Needed: a support that carries a robot's upper body over an open slot, where its laser looks out. Four share the job.

- Datum: the top of the 4 mm deck. Below the deck, on the same axis, stands a post with an M6 thread 16 mm deep; the part must also clamp the deck to that post.
- The body's floor plate, 3 mm thick, lies 30 mm above the datum and is held by an M6 x 16 screw from above.
- The part stands in a 21 mm round hole of a plastic liner.
- Load on each: 250 N down or 100 N up, and 25 N sideways.
- It is tightened from the side with an ordinary spanner.
- Hidden behind the liner's wall, dry indoor air; 8,000 a year.

One part has to clamp the deck and carry the body, so it is a stud below and a nut above. I turn it from 17 mm hexagon bar, 30 mm long above the stud. The hexagon is the spanner's grip as bought, and its corners, 19.6 mm across, still fit the liner's 21 mm hole.

The M6 stud is 14 mm long. Four go through the deck and 10 into the post. Next to the shoulder it is relieved to 4.6 mm over 2 mm, where the threading tool runs out. That neck decides the material and the tightening. At 5 N m, with a friction of 0.14, the stud clamps with about 3.5 kN. On 16.6 mm² that is 210 MPa of pull; with the thread's twist of 109 MPa it counts as 280 MPa, more than the usual aluminium bar yields at. Drawn free-cutting steel of this size yields at 375 MPa or more, so it bears that; it also turns fast, and zinc keeps it from rusting. An ordinary spanner fits the hexagon but doesn't show when to stop: at 7 N m the stud clamps with 5 kN, pull and twist reach 400 MPa, and the neck could stretch. So the part misses the need for an ordinary spanner. It must be tightened with a torque wrench set to 5 N m, whose 17 mm open-ended head grips from the side.

The top is tapped M6, 16 mm deep, for the floor's screw. The working loads are small beside the clamping.

CAD program (build123d, mm):

```python
"""Body spacer. Holds the deck down on a post, and carries the body above the laser slot."""

from build123d import *

UP = (0, 0, 1)
REAR = (0, 1, 0)
RIGHT = (1, 0, 0)
UNDER = (Align.CENTER, Align.CENTER, Align.MAX)
PITCH = {3: 0.5, 4: 0.7, 5: 0.8, 6: 1.0}  # coarse threads
DECK_Z = 218
DECK_T = 4
DECK_TOP = DECK_Z + DECK_T
POST_THREAD = 16
SPACER_AF = 17
STUD_L = 14
RELIEF_D = 4.6
RELIEF_W = 2
EDGE, TAP_ROOM = 0.5, 4  # chamfers and lead-ins; how much deeper a blind thread is drilled
FLOOR_Z = 252


def at(point, way=UP, across=None):
    """A place whose z points along way."""
    return Plane(point, x_dir=across or (REAR if way[0] else RIGHT), z_dir=way).location


def bores(places, d, deep):
    with BuildPart() as pins:
        with Locations(*places):
            Cylinder(d / 2, deep, align=UNDER)
    return pins.part


high = FLOOR_Z - DECK_TOP
with BuildPart() as spacer:
    with BuildSketch():
        RegularPolygon(SPACER_AF / 2, 6, major_radius=False)
    extrude(amount=high)
    Cylinder(6 / 2, STUD_L, align=UNDER)
    chamfer(spacer.edges().sort_by(Axis.Z)[0], EDGE)
    with BuildSketch(Plane.XY):  # thread relief
        Circle(4)
        Circle(RELIEF_D / 2, mode=Mode.SUBTRACT)
    extrude(amount=-RELIEF_W, mode=Mode.SUBTRACT)
    add(bores([at((0, 0, high))], 6, POST_THREAD), mode=Mode.SUBTRACT)
    add(bores([at((0, 0, high))], 6 - PITCH[6], POST_THREAD + TAP_ROOM), mode=Mode.SUBTRACT)

result = spacer.part
```
